At the tail of a robot's welded forearm a steel pin, 36 mm thick at both ends with its sleeve, runs across two 6 mm side plates, and each plate needs reinforcing where the pin passes; that makes 300 pieces a year. The plates' outer faces are 120 mm apart, their ends are rounded to 46 mm radius about the pin's axis, and a drive link pulls on the pin with up to 43 kN, 30 mm off the middle, so the more heavily loaded side takes about 32 kN. The pin must slide in by hand through both sides, in line.

A 6 mm plate alone would press on the pin with 32,000 / (36 x 6) = 148 MPa and soon wear oval. The boss is 16 mm long with its spigot, and 15 mm of that bears on the pin behind the lead-in, which brings the pressure down to 59 MPa.

It is turned from S355 tube, which welds well to the plate. A 50 mm spigot, 6 long, fills a hole in the side plate and centres the boss, so the weld doesn't have to locate it. A 72 mm collar stands 10 proud on the outside. It leaves 10 mm of plate all round for the fillet weld, which carries the pin's load into the plate; the shoulder only sets the boss square on the plate's face.

Welding pulls the two sides out of line, so the 36 mm bore is finished afterwards, through both bosses in one pass. A 1 mm lead-in on the outside lets the pin find its way.

The model, in FreeCAD:

```python
"""Tail boss."""

import FreeCAD as App
import Part
from FreeCAD import Vector

LEAD = 1  # lead-in chamfer of seats and spigots
EYE_SHOULDER_D = 36
FOREARM_T = 6
TAIL_BOSS_D = 72
TAIL_BOSS_T = 10
TAIL_SPIGOT_D = 50


def half_section(*points):
    """The half section of a round piece, through corners (diameter, z) or (diameter, z, chamfer)."""
    outline, spots = [], [Vector(p[0] / 2, 0, p[1]) for p in points]
    for k, (point, spot) in enumerate(zip(points, spots)):
        neighbours = spots[k - 1], spots[(k + 1) % len(spots)]
        outline += [spot + (other - spot).normalize() * point[2] for other in neighbours] if len(point) > 2 else [spot]
    return Part.Face(Part.makePolygon(outline + outline[:1]))


hole = EYE_SHOULDER_D
spigot = TAIL_SPIGOT_D
sunk = FOREARM_T
d = TAIL_BOSS_D
proud = TAIL_BOSS_T

profile = half_section((hole, -sunk), (spigot, -sunk, LEAD), (spigot, 0), (d, 0), (d, proud, LEAD), (hole, proud, LEAD))
boss = profile.revolve(Vector(0, 0, 0), Vector(0, 0, 1), 360)

result = boss
Part.show(result)
```
